Light housing for a robot tool changer, 500 a year. Depths are from its front face, angles seen from the tool.

- Steel plate along 90°: 25.7 wide, bottom 3 deep; M3 screws at radius 18.25 (118°, 298°); 3 mm locating pins at radius 20 (99°, 279°), 6.8 deep.
- Contact blocks 4 deep, 13.6 to 22 off the axis, M1.6 screws at radius 20 (4.9°, 39.7°, 184.9°, 219.7°); 3 x 12 sensor at radius 21.2 (136°).
- Drive, from behind: 26.96 across, seated 12.5 deep, M2 screws at radius 15.7 (42°, 134°, 226°). Its 23.6 neck runs up to the plate.
- Control board: 29.5 disc seated 31 deep, M2 screws at radius 20.4 (38°, 218°).
- Rear cover: 46.96 across, seated 34.6 deep, M2 screws at radius 20.3 (58°, 148°, 238°).
- Robot: M4 cap screws at radius 18.25, every 90° from 73°, tightened from the front; 3 mm dowel at radius 20.3 (328°).
- From the side: three 4.5 mm cables; 4 mm release key, 6.65 deep (314°); M3 earth screw, 27 deep (280°); an accessory's two M2 screws, 13 apart and 6 deep (163°).

Load: 500 N pull, 8 N m torsion.

The housing is 6061-T6, turned from bar for its stepped bore, then milled from both ends and hard anodised. The earth screw's thread and seat are masked, as the coating insulates. A casting would still need all these seats cut, and 500 a year doesn't repay its tooling.

M4 heads are 7 mm wide and reach out to radius 21.75, so a 50 mm body takes them in 7.7 mm scallops. These are 21 deep and leave 13.6 mm of metal between each head and the rear cover.

The channel is 26 wide, 0.15 more than the plate on each side, so that only the pins locate the plate. Torsion gives 8000 / 40 = 200 N a pin. Over about 3.5 mm of hole that is 200 / (3 × 3.5) = 19 MPa.

The bore steps from 24 through 27 to 29.8, so neck, drive and board all go in from behind. Between the scallops, bays are milled from behind, which leaves pillars of 5.3 radius round the M4 holes. They save mass and give the wires a way to the board.

The part in build123d (millimetres):

```python
"""Body."""

from math import cos, hypot, radians, sin
from build123d import *

BODY_D, BODY_L, BODY_CHAMFER, EDGE_BREAK = 50, 37, 0.8, 0.2
BODY_R = BODY_D / 2
CHANNEL_W, CHANNEL_DEEP, CHANNEL_TIP = 26, 3, 0.6
BOLT_R, BOLT_A, BOLT_HOLE = 18.25, 73, 4.3  # four M4 screws to the robot's adapter plate
BOLT_ANGLES = [BOLT_A + 90 * k for k in range(4)]
SCALLOP_W, SCALLOP_DEEP, SCALLOP_MOUTH = 7.7, 21, 2
PAD_A, PAD_R, PAD_PITCH, PAD_Z, PAD_DEEP = BOLT_A + 90, 24.2, 13, -6, 3.6  # flat with two M2 holes for an accessory
SENSOR_R = 21.2
SENSOR_A = 136
SENSOR_HOLE = 3.1
EARTH_A = 280
EARTH_Z = -27
PORT_D = 6
PORT_END_R = 14.8
LOCK_PORT, LEFT_PORT = (102, -12.5), (208, -18.5)  # angle and height of the cable ports
RIGHT_PORT = (20, -18.5)
PORTS = [LOCK_PORT, LEFT_PORT, RIGHT_PORT]
CLAMP_R = 21
CLAMP_D = 3
CARRIER_BORE, MOTOR_BORE, BOARD_BORE = 24, 27, 29.8
BAY_R, BAY_Z, BAY_CORNER, PILLAR_R = 18.2, -12.5, 3.2, 5.3  # four bays between the scallops
LEDGE_R, LEDGE_Z = 23, -31  # behind the motor the bays widen; the control board lies on that ledge
BOSS_R, SCREW_BOSS_W, DOWEL_BOSS_W = 19.6, 4.6, 5.4  # bosses for the cover's screws and the robot's dowel
REAR_R, COVER_SCREW_ANGLES, DOWEL_A = 20.3, (58, 148, 238), 328
DOWEL_D, DOWEL_SLOT_L, DOWEL_DEEP = 3, 3.8, 5  # radial slot 3 H7 for the adapter plate's ISO 8734 dowel, which only clocks
COVER_D = 47
COVER_Z = -34.6
M2_DEEP, M2_RELIEF_D = 5.5, 2.1  # M2 holes in the bays' floor are tapped from the channel, through a relief
LEAD_IN = 0.3
PLATE_SCREW_R = 18.25
PLATE_SCREW_A = 118
PLATE_SCREW_DEEP = 6
PIN_R = 20
PIN_A = 99
PIN_SHANK_D = 3
PIN_HOLE_Z = -7.2
POCKET_X, POCKET_Y, POCKET_R, POCKET_CORNER = -13.6, (0.1, -14.7), 22, 1.3
POCKET_DEEP = 4
CONTACT_X, CONTACT_Y, CONTACT_STAGGER, CONTACT_STEP = -15.8, -1.7, 1.5, 2.6
CONTACTS = [(CONTACT_X - CONTACT_STAGGER * (k % 2), CONTACT_Y - CONTACT_STEP * k) for k in range(4)]
BLOCK_SCREWS = [(-20, -1.7), (-15.4, -12.8)]
BLOCK_SCREW_DEEP, WIRE_SLOT_R, WIRE_SLOT_Z = 4.8, 1.7, -14.5  # the slot keeps this radius round every contact
DRIVE_A = 282  # the drive's turn about the axis; EAR_ANGLES count from here
COLLAR_H = 0.5
BEARING_W = 3
NOSE_FRONT = -0.4
FRONT_BEARING_Z = NOSE_FRONT - BEARING_W
RELEASE_A = 314
RELEASE_D = 4.2
RELEASE_PLUG_D = 5
RELEASE_THREAD_DEEP = 6.5
CROWN_T = 0.65
TOOTH_H = 0.6
RELEASE_MESH = 1.5
CROWN_FRONT = FRONT_BEARING_Z - COLLAR_H
CROWN_ROOT = CROWN_FRONT - CROWN_T
RELEASE_Z = CROWN_ROOT - TOOTH_H - RELEASE_MESH  # the key turns a toothed crown on the drive's screw; its lobes reach 0.4 into the teeth
RELEASE_TURN = RELEASE_A - DRIVE_A
EAR_R = 15.7
EAR_SPREAD = 92
EAR_ANGLES = [RELEASE_TURN + 180 + k * EAR_SPREAD for k in (-1, 0, 1)]
BOARD_SCREW_R, BOARD_SCREW_A = 20.4, 38
BELOW, ABOVE = (Align.CENTER, Align.CENTER, Align.MAX), (Align.CENTER, Align.CENTER, Align.MIN)


def polar(r, angle, side=0):
    """The point r out along a direction, and side to the left of it."""
    c, s = cos(radians(angle)), sin(radians(angle))
    return r * c - side * s, r * s + side * c


def outward(r, angle, z, side=0):
    """A plane whose normal points away from the main axis; its y lies along that axis."""
    return Plane((*polar(r, angle, side), z), x_dir=(*polar(1, angle + 90), 0), z_dir=(*polar(1, angle), 0))


def level(z):
    return Plane.XY.offset(z)


def turned(profile):
    """The half section of a turned piece from (radius, z) points; a third number rounds that corner."""
    with BuildSketch() as section:
        Polygon(*[p[:2] for p in profile], align=None)
        for r, z, radius in (p for p in profile if len(p) == 3):
            fillet(section.vertices().sort_by_distance((r, z, 0))[0], radius)
    return Plane.XZ * section.sketch


def radial_slot(r, angle, width):
    """A slot that starts round at r and runs out past the body."""
    with BuildSketch() as slot:
        with Locations(Location(polar(r + 6, angle), angle)):
            SlotCenterToCenter(12, width)
    return slot.sketch


def corners(sketch):
    """The vertices at which an outline kinks."""
    def kinks(vertex):
        here = Vector(vertex)
        ways = [e.tangent_at(t) for e in sketch.edges() for t in (0, 1) if (e.position_at(t) - here).length < 1e-4]
        return len(ways) == 2 and abs(ways[0].dot(ways[1])) < 0.9999
    return sketch.vertices().filter_by(kinks)


def radius_of(vertex):
    return hypot(vertex.X, vertex.Y)


def scalloped_outline():
    with BuildSketch() as outline:
        Circle(BODY_R)
        with Locations(Location(polar(PAD_R + 1, PAD_A), PAD_A)):
            Rectangle(2, BODY_D, mode=Mode.SUBTRACT)
        for angle in BOLT_ANGLES:
            add(radial_slot(BOLT_R, angle, SCALLOP_W), mode=Mode.SUBTRACT)
        mouths = corners(outline.sketch_local)
        fillet(mouths.filter_by(lambda v: radius_of(v) < BODY_R - 0.1), SCALLOP_MOUTH * 0.6)
        fillet(corners(outline.sketch_local).filter_by(lambda v: (Vector(v) - Vector(polar(PAD_R, PAD_A))).length > SCALLOP_W), SCALLOP_MOUTH)
    return outline.sketch


def segments_outline():
    """What stands on each side of the channel."""
    with BuildSketch() as outline:
        Circle(BODY_R)
        Rectangle(CHANNEL_W, 2 * BODY_D, mode=Mode.SUBTRACT)
        fillet(corners(outline.sketch_local), CHANNEL_TIP)
    return outline.sketch


def bay_outline(r, hub_d, gap=0):
    """The room behind the scallops: a hub and four bays between the pillars of the mounting screws."""
    with BuildSketch() as outline:
        Circle(r)
        for angle in BOLT_ANGLES:
            add(radial_slot(BOLT_R, angle, 2 * PILLAR_R), mode=Mode.SUBTRACT)
        for angles, width in ((COVER_SCREW_ANGLES, SCREW_BOSS_W), ([DOWEL_A], DOWEL_BOSS_W)):
            for angle in angles:
                add(radial_slot(BOSS_R, angle, width), mode=Mode.SUBTRACT)
        offset(amount=-BAY_CORNER)  # in and out again rounds every corner
        offset(amount=BAY_CORNER - gap)
        Circle(hub_d / 2 - gap)
    return outline.sketch


def dowel_slot_outline():
    with BuildSketch() as outline:
        with Locations(Location(polar(REAR_R, DOWEL_A), DOWEL_A)):
            SlotOverall(DOWEL_SLOT_L, DOWEL_D)
    return outline.sketch


def pocket_outline(play=0):
    top, bottom = POCKET_Y[0] - play, POCKET_Y[1] + play
    with BuildSketch() as outline:
        Circle(POCKET_R - play)
        with Locations((POCKET_X - play, bottom)):
            Rectangle(BODY_R, top - bottom, align=(Align.MAX, Align.MIN), mode=Mode.INTERSECT)
        fillet(outline.vertices(), POCKET_CORNER - play)
    return outline.sketch


def wire_slot_outline():
    with BuildSketch() as outline:
        Polygon(*[CONTACTS[k] for k in (0, 1, 3, 2)], align=None)
        offset(amount=WIRE_SLOT_R)
    return outline.sketch


BODY_PROFILE = [(CARRIER_BORE / 2, 0), (BODY_R - BODY_CHAMFER, 0), (BODY_R, -BODY_CHAMFER), (BODY_R, LEAD_IN - BODY_L), (BODY_R - LEAD_IN, -BODY_L),
                (COVER_D / 2 + LEAD_IN, -BODY_L), (COVER_D / 2, LEAD_IN - BODY_L), (COVER_D / 2, COVER_Z), (BOARD_BORE / 2, COVER_Z), (BOARD_BORE / 2, LEDGE_Z),
                (MOTOR_BORE / 2 + LEAD_IN, LEDGE_Z), (MOTOR_BORE / 2, LEDGE_Z + LEAD_IN), (MOTOR_BORE / 2, BAY_Z), (CARRIER_BORE / 2 + LEAD_IN, BAY_Z), (CARRIER_BORE / 2, BAY_Z + LEAD_IN)]
PLATE_SCREWS = [polar(PLATE_SCREW_R, PLATE_SCREW_A + turn) for turn in (0, 180)]
PINS = [polar(PIN_R, PIN_A + turn) for turn in (0, 180)]
BOLTS = [polar(BOLT_R, angle) for angle in BOLT_ANGLES]
BLOCK_HOLES = [(way * x, way * y) for way in (1, -1) for x, y in BLOCK_SCREWS]
CARRIER_SCREWS = [polar(EAR_R, DRIVE_A + angle) for angle in EAR_ANGLES]
BOARD_SCREWS = [polar(BOARD_SCREW_R, BOARD_SCREW_A + turn) for turn in (0, 180)]
COVER_SCREWS = [polar(REAR_R, angle) for angle in COVER_SCREW_ANGLES]
CLAMPS = [(*polar(CLAMP_R, angle), z) for angle, z in PORTS]

with BuildPart() as body:
    extrude(scalloped_outline(), -SCALLOP_DEEP)
    chamfer(body.edges().group_by(Axis.Z)[-1], EDGE_BREAK)
    with Locations((0, 0, -SCALLOP_DEEP)):
        Cylinder(BODY_R, BODY_L - SCALLOP_DEEP, align=BELOW)
    revolve(turned([(BODY_R - BODY_CHAMFER - 1, 1), (BODY_R + 1, 1), (BODY_R + 1, -BODY_CHAMFER - 1)]), Axis.Z, mode=Mode.SUBTRACT)  # front chamfer
    chamfer(body.edges().group_by(Axis.Z)[0], LEAD_IN)
    revolve(turned([(0, 0), (0, -BODY_L), *BODY_PROFILE[5:], BODY_PROFILE[0]]), Axis.Z, mode=Mode.SUBTRACT)  # stepped bore
    with BuildSketch():  # channel for the lock plate
        Rectangle(CHANNEL_W + 4, BODY_D + 4)
        add(segments_outline(), mode=Mode.SUBTRACT)
    extrude(amount=-CHANNEL_DEEP, mode=Mode.SUBTRACT)
    for turn in (0, 180):
        extrude(Rot(Z=turn) * pocket_outline(), -POCKET_DEEP, mode=Mode.SUBTRACT)
        chamfer(body.edges(Select.LAST).group_by(Axis.Z)[-1], EDGE_BREAK)
        extrude(Rot(Z=turn) * wire_slot_outline(), WIRE_SLOT_Z, dir=(0, 0, 1), mode=Mode.SUBTRACT)
    extrude(level(COVER_Z) * bay_outline(LEDGE_R, MOTOR_BORE), LEDGE_Z - COVER_Z, dir=(0, 0, 1), mode=Mode.SUBTRACT)
    extrude(level(LEDGE_Z) * bay_outline(BAY_R, MOTOR_BORE), BAY_Z - LEDGE_Z, dir=(0, 0, 1), mode=Mode.SUBTRACT)
    extrude(level(COVER_Z) * dowel_slot_outline(), DOWEL_DEEP, dir=(0, 0, 1), mode=Mode.SUBTRACT)
    with Locations(*[(*at, -SCALLOP_DEEP) for at in BOLTS]):
        Cylinder(BOLT_HOLE / 2, BODY_L, align=BELOW, mode=Mode.SUBTRACT)
    with Locations(polar(SENSOR_R, SENSOR_A)):
        CounterSinkHole(SENSOR_HOLE / 2, SENSOR_HOLE / 2 + EDGE_BREAK, -LEDGE_Z + 0.5, counter_sink_angle=90)
    for places, z, d, deep, way in ((PLATE_SCREWS, -CHANNEL_DEEP, 3, PLATE_SCREW_DEEP, BELOW), (PINS, 0, PIN_SHANK_D, -PIN_HOLE_Z, BELOW),
                                    (BLOCK_HOLES, -POCKET_DEEP, 1.6, BLOCK_SCREW_DEEP, BELOW), (CARRIER_SCREWS, 0, 2, -BAY_Z, BELOW), (CARRIER_SCREWS, BAY_Z + M2_DEEP, M2_RELIEF_D, BODY_L, ABOVE),
                                    (COVER_SCREWS, COVER_Z, 2, M2_DEEP, ABOVE), (BOARD_SCREWS, LEDGE_Z, 2, M2_DEEP + LEAD_IN, ABOVE)):
        with Locations(*[(*at, z) for at in places]):
            Cylinder(d / 2, deep, align=way, mode=Mode.SUBTRACT)
    with Locations(*CLAMPS):
        Cylinder(CLAMP_D / 2, BODY_L, align=BELOW, mode=Mode.SUBTRACT)
    with Locations(*[outward(PAD_R, PAD_A, PAD_Z, side * PAD_PITCH / 2) for side in (-1, 1)]):
        CounterSinkHole(1, 1 + EDGE_BREAK, PAD_DEEP, counter_sink_angle=90)
    for r, place, d in (*[(PORT_END_R, port, PORT_D) for port in PORTS], (PORT_END_R, (EARTH_A, EARTH_Z), 3),
                        (0, (RELEASE_A, RELEASE_Z), RELEASE_D), (BODY_R - RELEASE_THREAD_DEEP, (RELEASE_A, RELEASE_Z), RELEASE_PLUG_D)):
        with Locations(outward(r, *place)):
            Cylinder(d / 2, BODY_R, align=ABOVE, mode=Mode.SUBTRACT)
    with Locations(outward(PORT_END_R, *LOCK_PORT)):  # the drill's point, in the bay's floor
        Cone(0, PORT_D / 2, 0.3 * PORT_D, align=BELOW, mode=Mode.SUBTRACT)

result = body.part
```
